In a height-adjustable stand, a 25 mm square tube leg with 2 mm walls slides in a sleeve with a 25.4 mm square bore. An M8 screw, tightened to 8 N m (about 5 kN), clamps it from one side. Design the piece between screw and leg. It has a pocket behind the leg's face, with room for 28.4 mm across the leg and 4.6 mm of depth. Along the leg, the pocket is closed 21 mm from the screw's level at the pin's end, and open at the other.

The piece must not drop into the bore when the leg is out, and the leg must slide back in past it from either end. A 3 mm pin in the sleeve keeps it from sliding along: the pin comes in from one side, parallel to the leg's face and 2.2 mm behind it, 11 mm from the screw's level, and ends 10 mm from the leg's centre line. Yearly need: 1,200.

The plate is 28 mm wide, so from where it lies it can't drop into a 25.4 mm bore. It is 40 mm long and 4 mm thick.

The screw presses in the middle while the leg's side walls, 23 mm apart, push back. That bends the plate with 5,000 × 23 / 4 = 28,750 N mm. Its section, counting the thinned ends, has about 90 mm³, so the stress is near 320 MPa. S235 would yield, hence C45. The margin is small, and a plate should be tested at full torque.

Both ends of the leg-side face have 20 degree ramps, 2 mm deep, which lead the leg's end past. A notch 4 mm wide and 6 mm deep takes the pin with play, so the plate can still move towards the leg. The outline is laser cut, the ramps are ground, and the plate is zinc plated.

The model, in CadQuery:

```python
"""Pressure plate."""

from math import radians, tan
import cadquery as cq

PRESS_W, PRESS_L, PRESS_T = 28, 40, 4  # wider than the bore, so that it can't fall into it
RAMP, RAMP_ANGLE = 2, 20  # lead the leg's end past the pressure plate
KEEPER_Z = 11
NOTCH_W, NOTCH_L = 4, 6

ramp_l = RAMP / tan(radians(RAMP_ANGLE))

notch = (
    cq.Workplane("XY")
    .center(PRESS_W / 2, KEEPER_Z)
    .slot2D(2 * NOTCH_L, NOTCH_W)
    .extrude(PRESS_T)
)

# side profile, with a ramp under each end
plate = (
    cq.Workplane("YZ")
    .polyline(
        [
            (-PRESS_L / 2, PRESS_T),
            (-PRESS_L / 2, RAMP),
            (-PRESS_L / 2 + ramp_l, 0),
            (PRESS_L / 2 - ramp_l, 0),
            (PRESS_L / 2, RAMP),
            (PRESS_L / 2, PRESS_T),
        ]
    )
    .close()
    .extrude(PRESS_W / 2, both=True)
    .cut(notch)
)

result = plate
```
